Across the top of a truck's drive bay we need a bridge that carries the battery's emergency disconnect and the upper fixings of the front cover. It must come off, because the drive unit is lifted out past it. It rests on two posts, 15 mm thick, with outer faces at x ±390 from the centreline. Each has M5 threads at x ±382.5, at y 0 and 54. Side walls at x ±390 stand 20 mm higher than the posts, and from y 44 on the caps glued on top of them reach in to x ±374. The cheeks ahead of the walls are screwed on and come off, as does the front cover. The switch hangs from the bridge by a 22 mm threaded neck at (236, 22); its red knob is hit by hand, say 200 N. The cover's two mounting pillars stand on the bridge at (±328, 0), 18 mm in diameter. A battery lid begins at y 79. Dry, dusty; 120 a year.

A hit on the disconnect knob is the only real load. The bridge spans 765 mm between its screws, and 200 N at x 236 bends it with 24 N m. A flat bar of S235, 88 x 6 mm, has 394 mm³ left beside the switch's hole, so it sees 60 MPa. A folded section would be stiffer, but flat bar lets the switch's nut and the welded pillars sit on a plain face.

It is laser cut, 778 mm long, which leaves 1 mm to each side wall. Its ends cover the posts, with 5.5 mm holes for four M5 screws. With cover and cheeks off, all four come out from above. With the rear two at y 54 the side walls' caps would lie 9 mm over their heads, and the bridge couldn't come off once the caps are glued on. So the rear holes are at y 34, where the heads end almost 6 mm ahead of the caps, and the posts' designer is asked to move the rear threads from y 54 to y 34 as well. The bar isn't cut before that is settled, as its rear holes miss the present threads by 20 mm. With its screws out, the bar slides 28 mm forward on its posts and lifts out. The switch's hole is 22.3 mm, the standard panel size, so any 22 mm device fits. From y -18 to 70 the bar stays 9 mm short of the battery's lid. Corners are rounded by 4 mm for the fitter's hands.

The model, in FreeCAD:

```python
"""Top bar. Its underside is z = 0, and y is the truck's: 268 more than in the brief."""

import FreeCAD as App
import Part
from FreeCAD import Vector

BODY_X = 400  # half the width
WALL_T = 10
BAY_X = BODY_X - WALL_T
POST_T = 15
POST_Y0 = 250
POST_Y1 = 338
TOP_BAR_T, TOP_BAR_SCREW_YS = 6, (268, 302)  # the rear screws stand ahead of the side walls' caps
DISCONNECT = (236, 290)
PANEL_HOLE = 22.3  # IEC 60947-5-1


def rounded_plate(u0, u1, v0, v1, r, t):
    """A plate of thickness t on z = 0, its upright edges rounded."""
    plate = Part.makeBox(u1 - u0, v1 - v0, t, Vector(u0, v0, 0))
    upright = [e for e in plate.Edges if e.BoundBox.ZLength > t / 2]
    return plate.makeFillet(r, upright)


def drill(shape, d, *spots):
    """Holes right through the bar, along z."""
    return shape.cut([Part.makeCylinder(d / 2, TOP_BAR_T + 2, Vector(u, v, -1)) for u, v in spots])


def grid(us, vs):
    return [(u, v) for u in us for v in vs]


CLEAR = {3: 3.4, 4: 4.5, 5: 5.5, 6: 6.6, 8: 9, 10: 11, 12: 13.5, 16: 17.5}  # ISO 273, medium


def top_bar_screws():
    return grid((POST_T / 2 - BAY_X, BAY_X - POST_T / 2), TOP_BAR_SCREW_YS)


bar = rounded_plate(1 - BAY_X, BAY_X - 1, POST_Y0, POST_Y1, 4, TOP_BAR_T)
bar = drill(bar, CLEAR[5], *top_bar_screws())
bar = drill(bar, PANEL_HOLE, DISCONNECT)

result = bar
Part.show(result)
```
